- Moving table of a linear axis. Origin: top of the carrier below it, at mid-length; x across, y along, z up.
- Carrier: twelve M6 screws from below, entering 12 mm, at x ±12, y ±26, ±78, ±93; two 8 mm dowels at x -16, y ±60.
- Body: 49 wide opening round the carrier joint; its top is at z 2.
- A steel strip, 62 wide, covers that opening at z 1.5. It must pass through the table at z 13.5 and be down again before the ends.
- Spring pads press it down at y ±162. Their posts, up to 7.6 across, at x ±34 need guiding up to z 27.5.
- Payload at z 35.5: M6 at x ±18.5, y ±127.5 and ±148; 9 H7 holes at y ±103; M5 at x ±17.5, y ±77, and at x 0, y -8.5 and 26; 5 mm pins at x 0, y -25.5 and 9.
- Switch lug, on either side: M4 at y ±48, z 16.
- End caps, which shut the posts into their slots: at each end two M4 screws at x ±9 and two 3 mm pegs at x ±21, all at z 28.
- Two deflectors, which lift the strip: one M4 screw each, along y, at x 0, z 6.
- Three grease nipples on one side lead to the carrier at x 19, y -97, 72 and 97.
- 5,500 N sideways, 6,890 N normal, 3,400 N along the travel; 680 N m pitch, 680 N m yaw, 104 N m roll. The sideways force and the moments count from the middle of the guide, at z -59.
- 1,000 a year.

The strip needs a tunnel over the whole length, so I start from a hollow extrusion in 6063-T6, 354 mm long, and mill it.

The tunnel is 65 × 10 mm, with its floor 1 mm under the raised strip. The roof above it is 13 mm thick, enough for steel inserts in the payload's M6 holes, which wear less than threads in aluminium.

A 47 mm neck goes down into the body's opening with 1 mm each side. Neck and tunnel floor are cut away beyond 102 mm from the middle, because there the strip has to come down.

The side walls are 9 mm thick. Slots 8 mm wide, milled in from the ends, guide the pad posts over their whole height, and a ramp at each mouth presses the springs in during assembly. One dowel hole is a slot along the travel, so the two needn't match exactly in spacing. Grease ways are drilled in from the side and up through the neck.

The model, in CadQuery:

```python
"""Slide. Z counts from the axis's mounting face, so the brief's origin lies at z 75.5."""

import math
import cadquery as cq

BOTH = (-1, 1)
CORE = {3: 2.5, 4: 3.3, 5: 4.2, 6: 5, 8: 6.8, 10: 8.5}
DRILL_POINT = 140
LEAD_IN = 0.5
PIN_FIT = 0.02  # a dowel's hole is reamed this much under for a press fit, or over for a slip fit
PIN_LEAD_IN, PIN_SHIFT = 0.3, 0.5  # a dowel that only clocks a piece stands in a slot, and may lie this far off either way
DIE_R = 0.6
SLIDE_L, SLIDE_W, TABLE_W = 354, 83, 50
SLIDE_BOTTOM, SHOULDER_Z, TABLE_Z = 79.5, 109.5, 111
TUNNEL_W, TUNNEL_FLOOR, TUNNEL_ROOF = 65, 88, 98
NECK_W, NECK_L, NECK_Z, NECK_CORNER_R = 47, 204, 75.5, 6.5
M6_INSERTS = [(x, s * y) for x in (-18.5, 18.5) for y in (127.5, 148) for s in BOTH]
M5_INSERTS = [(x, y) for x in (-17.5, 17.5) for y in (-77, 77)] + [(0, -8.5), (0, 26)]
INSERT_M = {5: 8, 6: 10}
COLLAR_D = {5: 9.3, 6: 11.3}
COLLAR_SINK = 1.2
COLLAR_PLAY = 0.2
CENTRING_HOLES = [(0, -103), (0, 103)]
CENTRING_D, CENTRING_DEPTH = 9, 2.1  # 9 H7 over an M5 thread; the centring sleeve ZBH-9, 4 long, stands out 1.9
CENTRING_SPOT_D, CENTRING_SPOT, CENTRING_CHAMFER = 14, 0.2, 0.2
TABLE_PINS, TABLE_PIN_D, TABLE_PIN_HOLE = [(0, -25.5), (0, 9)], 5, 8
SLIDE_SCREWS = [(s * 12, y) for y in (-93, -78, -26, 26, 78, 93) for s in BOTH]  # 6 N m; four stand by each of the two guide blocks under the carrier, at y ±110
SLIDE_PINS = [(-16, s * 60) for s in BOTH]
SLIDE_PIN_D = 8
SLIDE_PIN_HOLE = 9
LUG_Y, LUG_Z = 48, 91.5  # M4 for the switch lug
NIPPLES, NIPPLE_Z = (-97, 72, 97), 87  # grease for the front guide block, the rear one and the ball nut, all on the carrier
NIPPLE_D = 6
NIPPLE_HOLE = 7.5
NIPPLE_SINK_D = 9.5
NIPPLE_SINK = 2
WAY_D, WAY_X, WAY_Z = 2.5, 19, 85.5  # grease ways
DEFLECTOR_SCREW_H = 6
PAD_Y = 162
POST_X = 34
POST_SLOT_W, POST_SLOT_Z, RAMP_L, RAMP_H = 8, 103, 10, 4
CAP_SCREW_X = 9
CAP_SCREW_H = 24
CAP_PEG_X = 21
CAP_THREAD = 12
CAP_DRILL = 15
PEG_HOLE_D = 3.3
PEG_HOLE = 5
UP = (0, 0, 1)
DOWN = (0, 0, -1)
RIGHT = (1, 0, 0)


def facing(way, *points):
    """Places on a face that looks this way."""
    return [cq.Location(cq.Plane(origin=p, normal=way)) for p in points]


def symmetric(half):
    return half + [(-x, z) for x, z in reversed(half)]


def slope(degrees):
    return math.tan(math.radians(degrees))


def turned(places, profile):
    """The profile (radius, height), turned about the normal of each place."""
    tool = cq.Workplane("XZ").polyline(profile).close().revolve(360, (0, 0, 0), (0, 1, 0)).solids().val()
    return cq.Compound.makeCompound([tool.moved(place) for place in places])


def mouth(d, lead_in):
    """The upper end of a hole's profile."""
    if lead_in:
        return [(0, 0), (d / 2 + lead_in, 0), (d / 2, -lead_in)]
    return [(0, 0), (d / 2, 0)]


def bore(places, d, depth, lead_in=0):
    """A flat-bottomed hole at each place."""
    return turned(places, mouth(d, lead_in) + [(d / 2, -depth), (0, -depth)])


def drill(places, d, depth, lead_in=0, point=DRILL_POINT):
    """A hole that ends in the drill's point."""
    return turned(places, mouth(d, lead_in) + [(d / 2, -depth), (0, -depth - d / 2 / slope(point / 2))])


def tap(places, m, thread, depth):
    core = CORE[m] / 2
    return turned(places, [(0, 0), (m / 2, 0), (m / 2, -thread), (core, -thread), (core, -depth),
                           (0, -depth - core / slope(DRILL_POINT / 2))])


def pin_slot(x, y, d, depth):
    """A slot along Y in the neck's underside, in which a dowel has a slip fit across."""
    width = d + PIN_FIT
    wide = width + 2 * PIN_LEAD_IN
    place = cq.Workplane("XY", origin=(x, y, NECK_Z))
    slot = place.slot2D(2 * PIN_SHIFT + width, width, 90).extrude(depth)
    lead = cq.Workplane("XY", origin=(x, y, NECK_Z)).slot2D(2 * PIN_SHIFT + wide, wide, 90).extrude(PIN_LEAD_IN, taper=45)
    return slot.union(lead)


def slide_section(stock=0):
    """The extruded section; stock lies on the table and under the neck."""
    step = TABLE_Z - SHOULDER_Z
    tunnel = (
        cq.Workplane("XY")
        .box(TUNNEL_W, SLIDE_L, TUNNEL_ROOF - TUNNEL_FLOOR)
        .edges("|Y")
        .fillet(DIE_R)
        .translate((0, 0, (TUNNEL_FLOOR + TUNNEL_ROOF) / 2))
    )
    return (
        cq.Workplane("XZ", origin=(0, SLIDE_L / 2, 0))
        .polyline(symmetric([(NECK_W / 2, NECK_Z - stock), (NECK_W / 2, SLIDE_BOTTOM), (SLIDE_W / 2, SLIDE_BOTTOM), (SLIDE_W / 2, SHOULDER_Z),
                             (TABLE_W / 2 + step, SHOULDER_Z), (TABLE_W / 2 - stock, TABLE_Z + stock)]))
        .close()
        .extrude(SLIDE_L)
        .edges("|Y and (not <Z) and (not >Z)")
        .fillet(DIE_R)
        .cut(tunnel)
    )


def post_slot():
    """Guides a pad's post over its whole height; a ramp at its mouth presses in the plunger that stands on the post's spring. It opens toward +Y."""
    foot = SLIDE_L / 2 + POST_SLOT_W / 2 - RAMP_L
    slot = (
        cq.Workplane("YZ", origin=(-POST_SLOT_W / 2, 0, 0))
        .polyline([(PAD_Y, NECK_Z), (foot + RAMP_L, NECK_Z), (foot + RAMP_L, POST_SLOT_Z + RAMP_H), (foot, POST_SLOT_Z), (PAD_Y, POST_SLOT_Z)])
        .close()
        .extrude(POST_SLOT_W)
    )
    end = cq.Workplane("XY", origin=(0, PAD_Y, NECK_Z)).circle(POST_SLOT_W / 2).extrude(POST_SLOT_Z - NECK_Z)
    circle = cq.Wire.makeCircle(POST_SLOT_W / 2, cq.Vector(0, foot, POST_SLOT_Z), cq.Vector(0, 0, 1))
    ramp = cq.Solid.extrudeLinear(cq.Face.makeFromWires(circle), cq.Vector(0, RAMP_L, RAMP_H))
    return slot.union(end).union(cq.Workplane(obj=ramp))


post_way = post_slot()
slide = slide_section()

# neck and tunnel floor end where the strip comes down
relief_h = TUNNEL_FLOOR + 1 - NECK_Z
relief = cq.Workplane("XY").box(TUNNEL_W, SLIDE_L, relief_h).edges("|Z").fillet(NECK_CORNER_R)
for s in BOTH:
    slide = slide.cut(relief.translate((0, s * (NECK_L + SLIDE_L) / 2, NECK_Z + relief_h / 2)))

for s in BOTH:
    for turn in (0, 180):
        slide = slide.cut(post_way.rotate((0, 0, 0), (0, 0, 1), turn).translate((s * POST_X, 0, 0)))

for m, holes in ((5, M5_INSERTS), (6, M6_INSERTS)):
    places = facing(UP, *[(x, y, TABLE_Z) for x, y in holes])
    slide = slide.cut(bore(places, COLLAR_D[m] + COLLAR_PLAY, COLLAR_SINK))
    slide = slide.cut(bore(places, INSERT_M[m], TABLE_Z - TUNNEL_ROOF))

places = facing(UP, *[(x, y, TABLE_Z) for x, y in CENTRING_HOLES])
slide = slide.cut(bore(places, CENTRING_SPOT_D, CENTRING_SPOT))
slide = slide.cut(bore(places, 5, TABLE_Z - TUNNEL_ROOF))
places = facing(UP, *[(x, y, TABLE_Z - CENTRING_SPOT) for x, y in CENTRING_HOLES])
slide = slide.cut(bore(places, CENTRING_D, CENTRING_DEPTH - CENTRING_SPOT, CENTRING_CHAMFER))

places = facing(UP, *[(x, y, TABLE_Z) for x, y in TABLE_PINS])
slide = slide.cut(drill(places, TABLE_PIN_D, TABLE_PIN_HOLE, LEAD_IN))

places = facing(DOWN, *[(x, y, NECK_Z) for x, y in SLIDE_SCREWS])
slide = slide.cut(bore(places, 6, TUNNEL_FLOOR - NECK_Z))

slide = slide.cut(pin_slot(*SLIDE_PINS[0], SLIDE_PIN_D, SLIDE_PIN_HOLE))
places = facing(DOWN, (*SLIDE_PINS[1], NECK_Z))
slide = slide.cut(drill(places, SLIDE_PIN_D + PIN_FIT, SLIDE_PIN_HOLE, PIN_LEAD_IN))

for side in BOTH:
    places = facing((side, 0, 0), *[(side * SLIDE_W / 2, e * LUG_Y, LUG_Z) for e in BOTH])
    slide = slide.cut(bore(places, 4, (SLIDE_W - TUNNEL_W) / 2))

places = facing(RIGHT, *[(SLIDE_W / 2, y, NIPPLE_Z) for y in NIPPLES])
slide = slide.cut(bore(places, NIPPLE_SINK_D, NIPPLE_SINK))
slide = slide.cut(bore(places, NIPPLE_D, NIPPLE_HOLE))
places = facing(RIGHT, *[(SLIDE_W / 2, y, WAY_Z) for y in NIPPLES])
slide = slide.cut(drill(places, WAY_D, SLIDE_W / 2 - WAY_X + 0.5))
places = facing(DOWN, *[(WAY_X, y, NECK_Z) for y in NIPPLES])
slide = slide.cut(drill(places, WAY_D, WAY_Z - NECK_Z - 0.5))

for end in BOTH:
    way = (0, end, 0)
    places = facing(way, *[(s * CAP_SCREW_X, end * SLIDE_L / 2, SLIDE_BOTTOM + CAP_SCREW_H) for s in BOTH])
    slide = slide.cut(tap(places, 4, CAP_THREAD, CAP_DRILL))
    places = facing(way, *[(s * CAP_PEG_X, end * SLIDE_L / 2, SLIDE_BOTTOM + CAP_SCREW_H) for s in BOTH])
    slide = slide.cut(drill(places, PEG_HOLE_D, PEG_HOLE))
    places = facing(way, (0, end * NECK_L / 2, NECK_Z + DEFLECTOR_SCREW_H))
    slide = slide.cut(tap(places, 4, CAP_THREAD, CAP_DRILL))

result = slide
```
